Design the front casing of a small planetary reducer, 3,000 a year, greased for life and at up to 75 °C. From its output face, counted toward the motor, it holds a 15 x 26 x 7 shaft seal from -15 to -8 mm, a 6002 bearing (32 x 9) from -5 to 4 mm and a steel ring gear of 46.07 mm from 11.5 mm to the joint face at 24.5 mm, kept from turning by a 2 mm pin at 20.8 mm radius; a planet carrier 33 mm across turns behind the bearing and inside the ring, its front at 8 mm with a 1.2 mm chamfer round the edge. The output face needs a 50 h7 pilot 3 mm high and four M5 threads on a 60 mm circle, the joint face the same four threads, and whatever stands in front of the pilot must pass a 40 mm bore that runs from -3.5 to -15 mm; the bearing loads it with 1.03 kN and the ring with 7.2 N m.

At this volume a die pays for the pockets and ribs, so the housing is die-cast in A380, and only the fits, faces and threads are machined. The body is 52 mm square, which leaves about 3 mm beside the ring's seat and puts the screws in the corners.

The bearing sits in a boss of 37 mm, with 2.5 mm of wall, that tapers to 32 mm at the seal. A solid block round it would cast badly. I core a room round the boss from behind and a groove round it from the front, with a 3 mm web between them. Four 5 mm ribs cross the room; the ring gear stops on them, and one takes its pin.

The ring goes into the hot housing with 0.07 mm of interference. At 75 °C the aluminium gives up about 0.025 mm of that, so it still grips. The M5 holes are cored from both ends and tapped 11.8 mm deep from each.

CAD program (FreeCAD, mm):

```python
"""Gear housing.

A station is a distance along the axis from the motor's face, negative toward the output; the output face lies at -72.5.
The finished part has Z = 0 on its output face, and Z points to the motor.
"""

import FreeCAD as App
import Part
from FreeCAD import Vector
from math import cos, radians, sin, tan

DRAFT = 1
CORE_DRAFT = 2
STOCK = 0.5  # on cast faces that are machined
LEAD_IN = 0.4
SLIP = 0.02
DIAGONALS = (45, 135, 225, 315)
OUTPUT_BEARING = (15, 32, 9)
SEAL = (15, 26, 7)
HOUSING_CLIP = (33.7, 1.2, 1.3)
OUTPUT_FACE = -72.5
GEAR_JOINT = -48
GEAR_SQUARE, GEAR_CORNER, GEAR_EDGE, GEAR_BOLT_R = 52, 3, 1.5, 30
PILOT_D, PILOT_H = 50, 3
HOUSING_L = GEAR_JOINT - OUTPUT_FACE
HOUSING_CORED_D = 3.6  # from each end
GREASE_POCKETS = (23.2, 12, 6.4, 22)
NOSE_END, NOSE_D, BOSS_D, BOSS_ROOT_D, PILOT_BORE, HOUSING_WEB, RIB_W = -87.5, 32, 37, 38.8, 45, (-73, -70), 5
OUTPUT_BEARING_AT = -77.5
LAND_D, CARRIER_ROOM_D = 24, BOSS_D + 0.2
MESH_AT = -56
SUN_W = 10
RING_D = 46
RING_AT = MESH_AT - SUN_W / 2
DOWEL_D = 2
DOWEL_R = 20.8
DOWEL_HOLE = 3.6
CARRIER_L = 17
FLANGE_CORNER_D = 80

ORIGIN, AXIS = Vector(0, 0, 0), Vector(0, 0, 1)


def polar(r, angle):
    return r * cos(radians(angle)), r * sin(radians(angle))


def lean(depth, angle=DRAFT):
    """How far a drafted wall moves over that depth."""
    return depth * tan(radians(angle))


def profile(origin, *corners):
    """Corners (diameter, station, break) as (radius, z, break) of a piece whose origin lies at that station."""
    return [(d / 2, station - origin, size[0] if size else 0) for d, station, *size in corners]


def outline(corners):
    """A face in the XZ plane through corners; each is broken by its third number: a chamfer, or a radius if it is negative."""
    points = [Vector(u, 0, v) for u, v, _ in corners]
    breaks = []
    for i, (_, _, size) in enumerate(corners):
        corner = points[i]
        if not size:
            breaks.append((corner, corner, None))
            continue
        back = (points[i - 1] - corner).normalize()
        ahead = (points[(i + 1) % len(points)] - corner).normalize()
        half = back.getAngle(ahead) / 2
        reach = size if size > 0 else -size / tan(half)
        start, end = corner + back * reach, corner + ahead * reach
        if size > 0:
            curve = Part.LineSegment(start, end)
        else:
            middle = corner + (back + ahead).normalize() * (-size * (1 / sin(half) - 1))
            curve = Part.Arc(start, middle, end)
        breaks.append((start, end, curve))
    edges = []
    for i, (start, _, curve) in enumerate(breaks):
        edges.append(Part.LineSegment(breaks[i - 1][1], start).toShape())
        if curve:
            edges.append(curve.toShape())
    return Part.Face(Part.Wire(edges))


def turned(section):
    """The solid that a half section makes round the Z axis."""
    return section.revolve(ORIGIN, AXIS, 360)


def within(contour):
    """The half section between a turned contour and the axis."""
    (r0, z0, _), (r1, z1, _) = contour[0], contour[-1]
    return outline([(0, z0, 0)] * (r0 > 0) + contour + [(0, z1, 0)] * (r1 > 0))


def beyond(contour, way):
    """The half section that a bore with its end face takes away; the tool comes from way (1 or -1) along Z."""
    r, z, _ = contour[0]
    return within([(r, z + 2 * way, 0)] + contour)


def outside(contour, way):
    """The half section that turning an outside contour takes away; the tool comes from way along Z."""
    (r0, z0, _), (r1, z1, _) = contour[0], contour[-1]
    return outline([(r0, z0 + 2 * way, 0), *contour, (r1, z0 + 2 * way, 0)])


def rounded_square(side, radius, z):
    """A wire at that height, centred on the axis."""
    h = side / 2
    face = outline([(h, h, -radius), (-h, h, -radius), (-h, -h, -radius), (h, -h, -radius)])
    return face.rotated(ORIGIN, Vector(1, 0, 0), -90).translated(Vector(0, 0, z)).OuterWire


def cross(length, width, z):
    """A wire round two crossed bars at that height, centred on the axis."""
    a, b = length / 2, width / 2
    corners = [(a, -b), (a, b), (b, b), (b, a), (-b, a), (-b, b), (-a, b), (-a, -b), (-b, -b), (-b, -a), (b, -a), (b, -b), (a, -b)]
    return Part.makePolygon([Vector(x, y, z) for x, y in corners])


def point(d):
    """Length of a 118 degree drill point."""
    return d / 2 / tan(radians(59))


def blind_hole(d, depth):
    """The tool that leaves a blind hole from z = 0 down, with the drill's point."""
    return turned(within([(d / 2, 0, 0), (d / 2, -depth, 0), (0, -depth - point(d), 0)]))


OUTPUT_BEARING_END = OUTPUT_BEARING_AT + OUTPUT_BEARING[2]
CARRIER_FRONT = MESH_AT - CARRIER_L / 2
ROOM_FLOOR = CARRIER_FRONT - 0.5
SEAL_SEAT = NOSE_END + SEAL[2]
HOUSING_BORE = profile(
    OUTPUT_FACE,
    (FLANGE_CORNER_D, GEAR_JOINT), (RING_D, GEAR_JOINT, LEAD_IN), (RING_D, RING_AT),  # joint face, ring gear seat
    (CARRIER_ROOM_D, RING_AT), (CARRIER_ROOM_D, ROOM_FLOOR + 0.5),  # room for the carrier
    (OUTPUT_BEARING[1], ROOM_FLOOR + 0.5, LEAD_IN), (OUTPUT_BEARING[1], OUTPUT_BEARING_AT),  # seat of a 6002
    (LAND_D, OUTPUT_BEARING_AT), (LAND_D, SEAL_SEAT - 1))
SEAL_BORE = profile(OUTPUT_FACE, (SEAL[1] + 2 * LEAD_IN, NOSE_END), (SEAL[1], NOSE_END + 1), (SEAL[1], SEAL_SEAT), (LAND_D - 2, SEAL_SEAT))
PILOT = profile(0, (PILOT_D - SLIP - 2 * LEAD_IN, -PILOT_H), (PILOT_D - SLIP, LEAD_IN - PILOT_H), (PILOT_D - SLIP, 0), (FLANGE_CORNER_D + 2, 0))


def cored(contour):
    """The core of a cast bore: steps (diameter, from, to) as the tool enters, each with stock and draft."""
    corners = []
    for d, mouth, floor in contour:
        corners += [(d - 2 * STOCK, mouth), (d - 2 * STOCK - 2 * lean(abs(floor - mouth), CORE_DRAFT), floor, -0.4)]
    return corners[:-1] + [corners[-1][:2]]


def core_pin(d, depth):
    """The room that a core pin leaves from z = 0 down."""
    return turned(within([(d / 2, 0, 0), (d / 2 - lean(depth, CORE_DRAFT), -depth, -0.8), (0, -depth, 0)]))


def pocket_places(pockets):
    return [polar(pockets[0], a + side * pockets[1]) for a in DIAGONALS for side in (-1, 1)]


def gear_housing_casting():
    """Z = 0 is the output face; Z points to the motor."""
    rear, pilot_end = HOUSING_L + STOCK, OUTPUT_FACE - PILOT_H
    (web_front, web_rear), seat = HOUSING_WEB, RING_AT + STOCK
    # The room round the bearing's boss; four ribs cross it and carry the ring gear
    wall_d = RING_D - 2 * STOCK - 2 * lean(GEAR_JOINT + STOCK - seat, CORE_DRAFT)
    room = turned(within(profile(OUTPUT_FACE, (wall_d, seat + 1), (wall_d - 0.7, web_rear), (BOSS_ROOT_D, web_rear),
                                 (BOSS_D, ROOM_FLOOR + 1), (0, ROOM_FLOOR + 1))))
    top, floor = seat - OUTPUT_FACE, web_rear - OUTPUT_FACE
    growth = 2 * lean(top - floor, CORE_DRAFT)
    ribs = Part.makeLoft([cross(GEAR_SQUARE, RIB_W, top), cross(GEAR_SQUARE + growth, RIB_W + growth, floor)], True, True)
    room = room.cut(ribs)
    room = room.makeFillet(0.8, [e for e in room.Edges if e.CenterOfMass.z < floor + 0.01])

    shrink = lean(rear + STOCK)
    casting = Part.makeLoft([rounded_square(GEAR_SQUARE, GEAR_CORNER, rear),
                             rounded_square(GEAR_SQUARE - 2 * shrink, GEAR_CORNER - shrink, -STOCK)], True, True)
    casting = casting.makeFillet(GEAR_EDGE, [e for e in casting.Edges if e.CenterOfMass.z < -STOCK + 0.01])
    nose = turned(within(profile(OUTPUT_FACE, (NOSE_D - 0.5, NOSE_END), (NOSE_D, SEAL_SEAT - 0.5), (BOSS_D - 0.2, OUTPUT_BEARING_AT - 1),
                                 (BOSS_D, pilot_end), (PILOT_D + 0.6, pilot_end), (PILOT_D + 0.8, OUTPUT_FACE))))
    casting = casting.fuse(nose).removeSplitter()
    casting = casting.cut(turned(outline(profile(
        OUTPUT_FACE, (BOSS_D, pilot_end), (BOSS_D + 0.3, web_front, -0.8), (PILOT_BORE - 0.3, web_front, -0.8),
        (PILOT_BORE, pilot_end)))))
    casting = casting.cut(room)
    from_rear = cored([(RING_D, GEAR_JOINT + STOCK, seat), (CARRIER_ROOM_D, seat, ROOM_FLOOR + 1),
                       (OUTPUT_BEARING[1], ROOM_FLOOR + 1, OUTPUT_BEARING_AT + STOCK),
                       (LAND_D, OUTPUT_BEARING_AT + STOCK, SEAL_SEAT - STOCK)])
    from_front = cored([(SEAL[1], NOSE_END, SEAL_SEAT - STOCK)])
    casting = casting.cut(turned(within(profile(OUTPUT_FACE, *from_rear, *from_front[::-1]))))
    pin = core_pin(*GREASE_POCKETS[2:])
    casting = casting.cut([pin.translated(Vector(*place, rear)) for place in pocket_places(GREASE_POCKETS)])
    # Cored leads of the M5 holes meet in the middle
    waist = HOUSING_CORED_D / 2 - lean(HOUSING_L / 2, CORE_DRAFT)
    lead = turned(within([(HOUSING_CORED_D / 2, -STOCK, 0), (waist, HOUSING_L / 2, 0), (HOUSING_CORED_D / 2, rear, 0)]))
    return casting.cut([lead.translated(Vector(*polar(GEAR_BOLT_R, a), 0)) for a in DIAGONALS])


housing = gear_housing_casting()
housing = housing.cut(turned(beyond(HOUSING_BORE, 1)))
housing = housing.cut(Part.makeCylinder(HOUSING_CLIP[0] / 2, HOUSING_CLIP[2], Vector(0, 0, OUTPUT_BEARING_END - OUTPUT_FACE)))
housing = housing.cut(turned(beyond(SEAL_BORE, -1)))
housing = housing.cut(turned(outside(PILOT, -1)))
for angle in DIAGONALS:
    housing = housing.cut(Part.makeCylinder(5 / 2, HOUSING_L + 2, Vector(*polar(GEAR_BOLT_R, angle), -1)))
housing = housing.cut(blind_hole(DOWEL_D, DOWEL_HOLE).translated(Vector(DOWEL_R, 0, RING_AT - OUTPUT_FACE)))

result = housing.removeSplitter()
Part.show(result)
```
